This part holds the thrust bearing of a ball screw. Its datum is the face towards the moving carriage, on the centreline of a flat bed 24.1 mm wide and 1 mm deep.

- Screw axis: 31 mm above the bed.
- Bearing: 12 x 21 x 7 mm, double row. Only its outer ring, outside 19 mm diameter, may be touched.
- The screw's shoulder meets the inner ring 1.2 mm behind the datum face.
- A cover plate, 37.6 x 23.6 mm with round ends, clamps the ring from behind with two M3, 13.5 mm either side of the axis.
- The bed has M4 threads on its centreline, 15.5 and 25 mm behind the datum face.
- A 30 mm coupling turns on the axis from 16 mm behind the face.
- The carriage's table passes 51 mm above the bed.

Thrust is 188 N in work and 680 N when the motor stalls, either way. Yearly need: 1,200.

Thrust acts 31 mm above the bed, so this is an upright web on a long foot. It is milled from 6061-T6 bar, which lets seat and recess be cut from one side, true to each other.

The web is 40 mm wide and 10 mm thick. A 1.2 mm lip with a 19 mm hole stops the outer ring. Behind it come the 21 mm seat and a recess 2.0 mm deep for the cover. Bearing rings may be up to 0.12 mm narrower than nominal. With a recess of 1.85 mm a ring of nominal width would stand 0.05 mm above the recess floor, but a narrow one would sit 0.07 mm below it, and the cover would leave it loose. So the seat is 6.8 mm deep, within 0.05 mm. The ring then stands 0.03 to 0.25 mm above the floor, and the cover clamps it without shims.

The foot is 24 mm wide, 30 mm long and 8.5 mm high, under the coupling, with both M4 heads sunk. At stall its section at the front screw head sees 680 x 31 = 21 N m on about 200 mm³: 105 MPa. Tipping back, the front screw takes about 1.3 kN.

The top is 44 mm above the bed. Only 1 mm of metal is left over the recess there. Two M3 threads go through the foot beside the screws.

The part in build123d (millimetres):

```python
"""Bearing bracket."""

from build123d import *

UPRIGHT = (Align.CENTER, Align.MIN)
EDGE, LEAD_IN = 0.5, 0.3  # chamfers round the web, and at the mouth of the bearing seat
CLEAR = {3: 3.4, 4: 4.5, 5: 5.5}  # ISO 273 clearance holes
SINK = {4: (8, 4.5), 5: (9.5, 5.2)}  # counterbores for ISO 4762 heads: diameter, depth
WIDTH = 40
BED = 14
AXIS = 45  # height of the ball screw; like BED and BRACKET_H it counts from 14 mm below the bed
RAIL_W = 24
RAIL_H = 8.5
PLATE = 10
BRACKET_L = 30
BRACKET_H = 58
BRACKET_R = 1.5
BRACKET_SCREWS, BRACKET_JACKS = [(-25, 0), (-15.5, 0)], [(-20.5, -8), (-20.5, 8)]
FIXED_D = 21
FIXED_W = 7
LIP, LIP_D = 1.2, 19  # a cover clamps its outer ring against this lip of the bracket
NIP = 0.2  # the ring stands so far above the recess floor; it may be 0.12 narrower, and the seat 0.05 deeper
COVER_L, COVER_W, COVER_PLAY, COVER_SCREWS, COVER_THREAD = 37.6, 23.6, 0.4, [(-13.5, 0), (13.5, 0)], 6.5
RECESS = PLATE - LIP - FIXED_W + NIP
BRACKET_BACK = Plane((-PLATE, 0, AXIS - BED), x_dir=(0, 1, 0), z_dir=(-1, 0, 0))
RECESS_FLOOR = BRACKET_BACK.offset(-RECESS)

with BuildPart() as bracket:
    with BuildSketch(Plane.YZ) as web, Locations((0, RAIL_H)):
        Rectangle(WIDTH, BRACKET_H - BED - RAIL_H, align=UPRIGHT)
        fillet(web.vertices().group_by(Axis.Y)[-1], BRACKET_R)
    extrude(amount=-PLATE)
    chamfer(bracket.faces().filter_by(Axis.X).edges() - bracket.edges().group_by(Axis.Z)[0], EDGE)
    Box(BRACKET_L, RAIL_W, RAIL_H, align=(Align.MAX, Align.CENTER, Align.MIN))
    with BuildSketch(BRACKET_BACK):
        SlotOverall(COVER_L + COVER_PLAY, COVER_W + COVER_PLAY)
    extrude(amount=-RECESS, mode=Mode.SUBTRACT)
    with Locations(RECESS_FLOOR):  # housing of bearing 3801, H7
        CounterSinkHole(FIXED_D / 2, FIXED_D / 2 + LEAD_IN, FIXED_W - NIP, 90)
        Hole(LIP_D / 2)
        with Locations(*COVER_SCREWS):
            Hole(3 / 2, COVER_THREAD)
    with Locations(Plane.XY.offset(RAIL_H)):
        with Locations(*BRACKET_SCREWS):
            CounterBoreHole(CLEAR[4] / 2, SINK[4][0] / 2, SINK[4][1])
        with Locations(*BRACKET_JACKS):  # tapped M3
            Hole(3 / 2)

result = bracket.part
```
